Close the rear of a 110 mm square motor and carry its rear bearing, sensors and cables. Depths run rearward from the housing joint, 25 mm at most; positions are from the shaft axis, seen from the shaft end.

- Housing: bore 98, corners cut back 18.5 each way, 3 mm dowel at (51.2, 12).
- Four M5 screws from the rear: 115 circle, 58° and every 90°, heads seated at 10.
- Bearing 40 × 12, outer ring free to slide: 4 to 16 deep, spring behind to 18.5.
- Sensor board at 8: M3 at radius 37, 153° and 237°; 2.5 mm pegs at 181° and 209°.
- Phase plug foot at 11: M3 at (31.5, −1.9), (39.7, 0.3). Its body reaches 15 deep and rests there, at 15°.
- M4 earth screw: radius 36, −55°, at 9.
- Glands M16 and M12 × 1.5 in the +y side, 11 deep, x 8 and −17.

Load: 130 N radial, 200 N spring. 10,000 a year.

So many bosses at different heights, 10,000 times a year, call for a die casting in A380. The cover is 22 mm deep.

A 48 mm hub holds the bearing. Its seat is turned to 40.02 so that the outer ring slides, in the same chucking as the 97.97 spigot, which keeps the two concentric. A 2 mm lead-in at the seat's mouth catches the bearing as the cover closes blind.

The floor is 2.8 mm thick between nine radial ribs, of which one each runs under the four posts, the phase plug and the earth boss. Solid sides would be thick lumps, so pockets 17.5 mm deep from the rear face leave an outer wall of about 2.8 mm. They stop short of the gland bosses and of a 5 mm rib that takes the dowel.

Counterbores of 9 mm sink the M5 heads below the rear face. The outside has 1° of draft and the cored hollow 2.5°. Turned faces carry 0.5 mm of stock, but the bearing seat, cored with draft, carries 0.4 mm below its lead-in and 1 mm at its floor.

The model, in CadQuery:

```python
"""Rear cover. z = 0 is its rear face, and z runs toward the shaft end. The housing joint lies at z = 22, so a depth in the brief is 22 - z."""

import math
import cadquery as cq

FRAME = 110
COVER_H = 22
BAND_W = 73                     # raised band on each side
BAND_R = 3
RECESS_R = 7                    # root of the corner recesses
SIDE_DRAFT = 1
CORE_DRAFT, PIN_DRAFT = 2.5, 2
STOCK = 0.5                     # on the faces of the castings that are turned
LEAD_IN = 0.5
TIE_PCD, TIE_OFFSET = 115, 13   # tie screws, so many degrees on from the square's diagonals
TIE_ANGLE = 45 + TIE_OFFSET
SPIGOT_H, SPIGOT_WALL, SPIGOT_PLAY = 3, 3, 0.03
RIB_T = 2.5
POCKET_WALL = 2.8
POCKET_R = 1.5
ROOT_R = 0.8
DOWEL_AT = (51.2, 12)
DOWEL_D = 3
DOWEL_IN, DOWEL_FIT, DOWEL_RIB = 6, 0.02, 5         # pressed into a rib of the cover
COVER_EDGE_R = 1.5
COVER_FLOOR = 2.8
REAR_HUB_D, REAR_HUB_Z = 48, 18.5
REAR_SEAT_Z, REAR_SEAT_PLAY = 3.5, 0.02             # the outer ring slides
REAR_MOUTH = 2                  # lead-in that finds the bearing before anything else meets
TIE_HOLE_D = 5.5                # ISO 273 medium clearance for M5
TIE_HEAD_BORE, TIE_HEAD_Z = 9, 12
COVER_RIB_Z, COVER_RIBS = 7, (55, 97, 270)          # and one each under phase plug, earth boss and posts
COVER_RING_R, COVER_POCKET, POCKET_DEPTH = 47.7, (-23.5, 33.5), 17.5     # pockets in the rear face
COVER_SLOT = 4, 47.5, 56.5
POWER_X, SIGNAL_X, GLAND_Z, GLAND_FACE = 8, -17, 11, 54.3       # both cables leave on the far side
POWER_GLAND_D, POWER_SPOT_D = 16, 23                # EN 60423 M16 x 1.5
SIGNAL_GLAND_D, SIGNAL_SPOT_D = 12, 19              # EN 60423 M12 x 1.5
GLAND_WALL = 15
EARTH_R, EARTH_ANGLE, EARTH_Z = 36, -55, 13
EARTH_D, EARTH_BOSS_D, EARTH_HOLE = 4, 9, 10
POST_D, POST_HOLE = 6.5, 10     # posts for the sensor board
REAR_BEARING = 17, 40, 12, 24.4, 6.7                # ISO 15 6203
STATOR_D = 98
FIRST_COILS = 270, 300, 330     # U, V, W: in this order the shaft turns anticlockwise, seen from its end
TERMINAL_ANGLE = 15
Z_PAD = 11
PHASE_SCREW_AT, PHASE_SCREW_PITCH = (34.2, -10), 8.5
PAD_HOLE = 8
POLES = 8
SENSOR_ANGLE = FIRST_COILS[1] - 90 - 60 / (POLES / 2)
Z_BOARD = 14
FIX_R = 37
FIX_ANGLE = 42
FIX_D = 3
PEG_D, PEG_ANGLE, PEG_IN = 2.5, 14, 2.5             # two pegs run through the board into the cover, and fix the timing


def lean(height, angle):
    """How far a face with that draft leans over that height."""
    return height * math.tan(math.radians(angle))


def polar(radius, angle):
    return radius * math.cos(math.radians(angle)), radius * math.sin(math.radians(angle))


def turned(part, angle):
    """Turned about the shaft."""
    return part.rotate((0, 0, 0), (0, 0, 1), angle)


def section(*corners):
    """A round piece from half its section: corners are (radius, z)."""
    return cq.Workplane("XZ").polyline(corners).close().revolve(360, (0, 0, 0), (0, 1, 0))


def rods(places, z, diameter, length, taper=0):
    """Round pieces that start at that height; a negative length runs down."""
    return cq.Workplane("XY", origin=(0, 0, z)).pushPoints(places).circle(diameter / 2).extrude(length, taper=taper)


def arc(radius, start, end, centre=(0, 0)):
    """Part of a circle, anticlockwise from one angle to another."""
    return cq.Edge.makeCircle(radius, cq.Vector(*centre), cq.Vector(0, 0, 1), start, end)


def cross_outline():
    """The body's outline: four bands between four corner recesses."""
    side, band = FRAME / 2, BAND_W / 2
    corners = [
        (side, -band), (side, band), (band, band),
        (band, side), (-band, side), (-band, band),
        (-side, band), (-side, -band), (-band, -band),
        (-band, -side), (band, -side), (band, -band),
    ]
    inside = band + 1
    return (
        cq.Sketch()
        .polygon([*corners, corners[0]])
        .vertices("<X or >X or <Y or >Y")
        .fillet(BAND_R)
        .reset()
        .vertices(cq.selectors.BoxSelector((-inside, -inside, -1), (inside, inside, 1)))
        .fillet(RECESS_R)
        .reset()
    )


def side_pocket(inner, start, end):
    """A cored pocket along the +x side, from y = start to end, between a round wall inside and the straight wall outside."""
    side = FRAME / 2 - POCKET_WALL
    middle = (start + end) / 2
    wire = (
        cq.Workplane()
        .moveTo(side, start)
        .lineTo(side, end)
        .lineTo(math.sqrt(inner**2 - end**2), end)
        .threePointArc((math.sqrt(inner**2 - middle**2), middle), (math.sqrt(inner**2 - start**2), start))
        .close()
        .val()
    )
    return cq.Sketch().face(wire).vertices().fillet(POCKET_R).reset()


def corner_pocket(inner, width, start, end):
    """A cored slot beside the tie screw, between two angles."""
    middle = inner + width / 2
    wire = cq.Wire.assembleEdges([
        arc(inner + width, start, end),
        arc(width / 2, end, end + 180, polar(middle, end)),
        arc(inner, start, end),
        arc(width / 2, start + 180, start + 360, polar(middle, start)),
    ])
    return cq.Sketch().face(wire)


def rib_pocket(inner, outer, start, end):
    """What two radial ribs, at these angles, leave between them of a ring-shaped hollow."""
    at_inner, at_outer = [math.degrees(math.asin(RIB_T / 2 / radius)) for radius in (inner, outer)]
    inside = arc(inner, start + at_inner, end - at_inner)
    outside = arc(outer, start + at_outer, end - at_outer)
    wire = cq.Wire.assembleEdges([
        outside,
        cq.Edge.makeLine(outside.endPoint(), inside.endPoint()),
        inside,
        cq.Edge.makeLine(inside.startPoint(), outside.startPoint()),
    ])
    return cq.Sketch().face(wire).vertices().fillet(POCKET_R).reset()


def core_pin(pocket, depth):
    """The steel that forms a pocket: drafted, and rounded at its tip."""
    return cq.Workplane().placeSketch(pocket).extrude(depth, taper=PIN_DRAFT).faces(">Z").edges().fillet(ROOT_R)


def post_places(angle):
    """A pair of the sensor board's posts: for its screws, or for its pegs."""
    return [polar(FIX_R, SENSOR_ANGLE + side * angle) for side in (-1, 1)]


def phase_pad():
    """The frame of the phase plug, on top of its pad."""
    return cq.Workplane("XY", origin=(0, 0, Z_PAD)).transformed(rotate=(0, 0, TERMINAL_ANGLE)).center(*PHASE_SCREW_AT)


face, top = COVER_H + STOCK, COVER_H + SPIGOT_H
spigot, room = (STATOR_D - SPIGOT_PLAY) / 2, STATOR_D / 2 - SPIGOT_WALL
hub, seat = REAR_HUB_D / 2, (REAR_BEARING[1] + REAR_SEAT_PLAY) / 2
earth_at = [polar(EARTH_R, EARTH_ANGLE)]

cover = (
    cq.Workplane("XY", origin=(0, 0, face))
    .placeSketch(cross_outline())
    .extrude(-face, taper=SIDE_DRAFT)
    .faces("<Z")
    .edges()
    .fillet(COVER_EDGE_R)
)

# joint face and spigot
cover = cover.union(rods([(0, 0)], COVER_H, STATOR_D + 2 * STOCK, SPIGOT_H))
cover = cover.cut(section((spigot - LEAD_IN, top), (spigot, top - LEAD_IN), (spigot, COVER_H), (FRAME, COVER_H), (FRAME, top)))

# the hollow round the bearing hub, and the floor between its ribs
hub_foot = hub + lean(REAR_HUB_Z - COVER_RIB_Z, CORE_DRAFT)
wall_foot = room - lean(top - COVER_RIB_Z, CORE_DRAFT)
hollow = (
    cq.Sketch()
    .polygon([(0, REAR_HUB_Z), (hub, REAR_HUB_Z), (hub_foot, COVER_RIB_Z), (wall_foot, COVER_RIB_Z),
              (room, top), (0, top), (0, REAR_HUB_Z)])
    .vertices(cq.selectors.NearestToPointSelector((hub, REAR_HUB_Z, 0)))
    .fillet(ROOT_R)
    .reset()
)
cover = cover.cut(cq.Workplane("XZ").placeSketch(hollow).revolve(360, (0, 0, 0), (0, 1, 0)))
posts = [SENSOR_ANGLE + angle for angle in (-FIX_ANGLE, -PEG_ANGLE, PEG_ANGLE, FIX_ANGLE)]
ribs = sorted(-angle % 360 for angle in (*COVER_RIBS, TERMINAL_ANGLE, EARTH_ANGLE, *posts))
for start, end in zip(ribs, [*ribs[1:], ribs[0] + 360]):
    pin = core_pin(rib_pocket(hub_foot, wall_foot, start, end), COVER_RIB_Z - COVER_FLOOR)
    cover = cover.cut(pin.rotate((0, 0, 0), (1, 0, 0), 180).translate((0, 0, COVER_RIB_Z)))

# posts for the sensor board, the pad for the phase plug, and the earth boss
cover = cover.union(rods(post_places(FIX_ANGLE) + post_places(PEG_ANGLE), Z_BOARD, POST_D, COVER_FLOOR - Z_BOARD - 0.5, -CORE_DRAFT))
cover = cover.union(phase_pad().slot2D(PHASE_SCREW_PITCH + POST_D, POST_D).extrude(COVER_FLOOR - Z_PAD - 0.5, taper=-CORE_DRAFT))
cover = cover.union(rods(earth_at, EARTH_Z, EARTH_BOSS_D + 2 * lean(STOCK, CORE_DRAFT), COVER_FLOOR - EARTH_Z - 0.5, -CORE_DRAFT))

# pockets in the rear face keep the wall even; they leave the glands' bosses and the dowel's rib standing
for k in range(4):
    cover = cover.cut(turned(core_pin(corner_pocket(COVER_RING_R, *COVER_SLOT), POCKET_DEPTH), 90 * k))
side_pockets = [
    (0, COVER_POCKET[0], DOWEL_AT[1] - DOWEL_RIB / 2),
    (0, DOWEL_AT[1] + DOWEL_RIB / 2, COVER_POCKET[1]),
    (90, COVER_POCKET[0], -POWER_X - POWER_GLAND_D / 2 - 2),
    (90, -POWER_X + POWER_GLAND_D / 2 + 2, -SIGNAL_X - SIGNAL_GLAND_D / 2 - 2),
    (90, -SIGNAL_X + SIGNAL_GLAND_D / 2 + 2, COVER_POCKET[1]),
    (180, *COVER_POCKET),
    (270, *COVER_POCKET),
]
for angle, start, end in side_pockets:
    cover = cover.cut(turned(core_pin(side_pocket(COVER_RING_R, start, end), POCKET_DEPTH), angle))

# bearing seat
cover = cover.cut(section((seat + REAR_MOUTH, REAR_HUB_Z), (seat, REAR_HUB_Z - REAR_MOUTH), (seat, REAR_SEAT_Z), (0, REAR_SEAT_Z), (0, REAR_HUB_Z)))

# screw, peg and dowel holes
ties = [polar(TIE_PCD / 2, TIE_ANGLE + 90 * k) for k in range(4)]
cover = cover.cut(rods(ties, 0, TIE_HOLE_D, top))
cover = cover.cut(rods(ties, 0, TIE_HEAD_BORE, TIE_HEAD_Z))
cover = cover.cut(rods(post_places(FIX_ANGLE), Z_BOARD, FIX_D, -POST_HOLE))
cover = cover.cut(rods(post_places(PEG_ANGLE), Z_BOARD, PEG_D, -PEG_IN - 1))
cover = cover.cut(
    phase_pad().pushPoints([(-PHASE_SCREW_PITCH / 2, 0), (PHASE_SCREW_PITCH / 2, 0)]).circle(FIX_D / 2).extrude(-PAD_HOLE)
)
cover = cover.cut(rods([DOWEL_AT], COVER_H, DOWEL_D - DOWEL_FIT, -DOWEL_IN - 1))
cover = cover.cut(rods(earth_at, EARTH_Z, EARTH_D, -EARTH_HOLE))

# place across the far wall, thread and spot face of each cable gland
for x, thread, spot in (POWER_X, POWER_GLAND_D, POWER_SPOT_D), (SIGNAL_X, SIGNAL_GLAND_D, SIGNAL_SPOT_D):
    gland = cq.Plane(origin=(x, GLAND_FACE, GLAND_Z), xDir=(1, 0, 0), normal=(0, -1, 0))
    cover = cover.cut(cq.Workplane(gland).circle(spot / 2).extrude(-2))
    cover = cover.cut(cq.Workplane(gland).circle(thread / 2).extrude(GLAND_WALL + 1))

result = cover
```
